The thin plastic dome over a delivery robot's sensors needs a stiff foot, on which it rests and is held down. From the robot's centre, x forward, the dome's rim is 490 x 432 mm outside with a 2.8 mm wall. The roof plate beneath spans x = -217 to 227 and y = ±190. Hold-down tabs, 12 mm wide in y and 2 mm thick, pass through at (161, ±140) and (-208, ±178). Roof screw heads, 9.5 mm across, stand at (205, ±178) and (-195, ±178). The dome is lowered straight down over the sensors: one in front has a case 32 mm wide to x = 214 and slim optics to x = 227; the others stay within x = -194 and y = ±174. Rain runs off here. 100 a year.

A flat ring gives the dome's open rim its shape and a broad face to bond to. I rout it from 4 mm ASA sheet, which needs no paint outdoors; a laser would melt its edges and give off hydrogen cyanide. A 1.5 mm cutter finishes the tab slots, so that their corners clear the square tabs. At about 502 x 446 mm it stands out at least 4.5 mm beyond the dome, so water drips off clear of the roof plate's edge. On its way it crosses the foot of the dome, so the bond there must run unbroken all round.

Its opening, 420 x 370 mm, rests the ring on the roof plate's edge and passes over most sensors. The front one reaches further, so the ring has a stepped notch there: 40 mm wide for the case, then 24 mm wide up to x = 231 for the optics. Almost 20 mm of ring remains in front of it.

The front tabs would fall inside the opening. Two triangular gussets, 120 mm along each edge, fill the front corners and carry them. The tabs go through 3 x 12.2 mm slots with room for adhesive, and 12 mm holes clear the roof's screw heads.

The part in OpenSCAD (millimetres):

```openscad
// Dome ring. The dome is bonded on it; its edge is the thin rim above the body.

$fn = 192;

BUTTON_HEAD_D = 9.5;  // ISO 7380, M5: across
SHEET = 2;
BODY_X = 5;
CROWN = 4;
GLUE = 0.1;
POST = 20;
POST_X = 200;
POST_Y = 178;
POST_OUT_X = POST_X + POST / 2;
LINER_FRONT_X = 157;
DOME_RING = [195, 166, 50];
DOME_RING_T = 4;
DOME_RING_HOLE = [420, 370, 70];
GUSSET = 120;
FRONT_TAB_Y = 140;
TAB_W = 12;
TAB_SLOT = 3;
DOME_TABS = [
    for (p = [[LINER_FRONT_X - SHEET / 2, FRONT_TAB_Y], [-POST_OUT_X - 1.5 * SHEET, POST_Y]], side = [-1, 1])
        [BODY_X + p[0], side * p[1]]
];
LOW_CAMERA_REACH = 225;  // reach of the lens
CAMERA_W = 32;
LENS_D = 14;
ARC_STEPS = 48;
eps = 0.01;

// Points of an arc, without its last one.
function arc(centre, radius, from, to) = [
    for (i = [0 : ARC_STEPS - 1])
        let (a = from + (to - from) * i / ARC_STEPS)
            centre + radius * [cos(a), sin(a)]
];

// A rectangle with crowned sides and round corners about (x, y).
module plan(radius, x, y) {
    half = concat(
        arc([x - y / tan(CROWN), 0], radius + y / sin(CROWN), -CROWN, CROWN),
        arc([x, y], radius, CROWN, 90 - CROWN),
        arc([0, y - x / tan(CROWN)], radius + x / sin(CROWN), 90 - CROWN, 90 + CROWN),
        arc([-x, y], radius, 90 + CROWN, 180 - CROWN)
    );
    polygon(concat(half, [for (p = half) -p]));
}

// Round corners at the rear, gussets across the front ones.
module ring_hole() {
    front = DOME_RING_HOLE[0] / 2;
    side = DOME_RING_HOLE[1] / 2;
    r = DOME_RING_HOLE[2];
    hull() {
        for (way = [-1, 1])
            translate([-front + r, way * (side - r)])
                circle(r);
        polygon([
            [front, -(side - GUSSET)],
            [front, side - GUSSET],
            [front - GUSSET, side],
            [front - GUSSET, -side]
        ]);
    }
}

// Lets the kerb sensor's lens and case pass.
module sensor_opening() {
    slot_l = 48;
    slot_w = LENS_D + 10;
    hull()
        for (way = [-1, 1])
            translate([way * (slot_l - slot_w) / 2, 0])
                circle(d = slot_w);
    offset(r = 3)
        square([20 - 2 * 3, CAMERA_W + 8 - 2 * 3], center = true);
}

module ring() {
    difference() {
        linear_extrude(DOME_RING_T)
            plan(DOME_RING[2], DOME_RING[0], DOME_RING[1]);
        translate([0, 0, -eps])
            linear_extrude(DOME_RING_T + 2 * eps) {
                ring_hole();
                translate([LOW_CAMERA_REACH - 18, 0])
                    sensor_opening();
                for (p = DOME_TABS)
                    translate(p)
                        square([TAB_SLOT, TAB_W + 2 * GLUE], center = true);
                for (x = [-POST_X, POST_X], y = [-POST_Y, POST_Y])
                    translate([BODY_X + x, y])
                        circle(BUTTON_HEAD_D / 2 + 1.25);
            }
    }
}

ring();
```
